Once per turn, a spindle must tell its controller where zero is. A slot sensor stands beside it, and this part breaks the beam.

- Seat: the top of a round adapter, 7.2 mm in diameter, with two flats 6.4 mm across and 0.6 mm high. A sealing washer of 7.2 mm is clamped on top of the adapter and must not press on this part.
- Sensor: the slot is 6.6 mm high and the seat lies inside it. The beam runs parallel to the spindle, 7.9 mm from its axis.
- The slot's floor is 11.5 mm from the axis, and the sensor's body begins at 5.7 mm.
- A cable passes beside it; the tie round that cable comes within 13 mm of the axis.
- Speed: up to 800 rpm, with quick reversals.
- The zero angle is taught once and must survive removal of the washer.
- Quantity: 400 a year.

The washer must not touch this part, and the seat is only 0.6 mm high. Sheet of 0.3 mm leaves 0.3 mm free under the washer. I laser-cut it flat from stainless 304, with no bend.

The hole copies the adapter's section with 0.05 mm of play all round. Its two flats set the angle, and retaining compound fills the play, so the taught zero stays when the washer comes off. The ring round the hole is 0.8 mm wide. Its largest radius is 4.45 mm, clear of the sensor's body at 5.7.

One finger, 2.5 mm wide, reaches 10.6 mm from the axis. It passes the beam by 2.7 mm and stays about 0.9 mm short of the slot's floor. Its corners sweep less than 10.7 mm, which keeps it over 2 mm from the cable's tie.

The part in OpenSCAD (millimetres):

```openscad
// Turn flag.

$fn = 96;

turn_flag_t = 0.3;
turn_flag_w = 2.5;
turn_flag_l = 10.6;
turn_flag_play = 0.05;  // glue gap round the adapter
turn_flag_rim = 0.8;    // the ring outside it
adapter_d = 7.2;
spigot_af = 6.4;
fillet_r = 0.4;
eps = 0.01;

// The adapter's top between its two flats, which face along X.
module spigot_section(grow = 0) {
    intersection() {
        circle(r = adapter_d / 2 + grow);
        square([spigot_af + 2 * grow, 2 * adapter_d], center = true);
    }
}

module turn_flag_outline() {
    // inner corners, where the flag leaves the ring
    offset(r = -fillet_r) offset(delta = fillet_r)
        union() {
            spigot_section(turn_flag_play + turn_flag_rim);
            // outer corners, at the flag's tip
            offset(r = fillet_r) offset(delta = -fillet_r)
                translate([0, -turn_flag_w / 2])
                    square([turn_flag_l, turn_flag_w]);
        }
}

difference() {
    linear_extrude(turn_flag_t)
        turn_flag_outline();
    translate([0, 0, -eps])
        linear_extrude(turn_flag_t + 2 * eps)
            spigot_section(turn_flag_play);
}
```
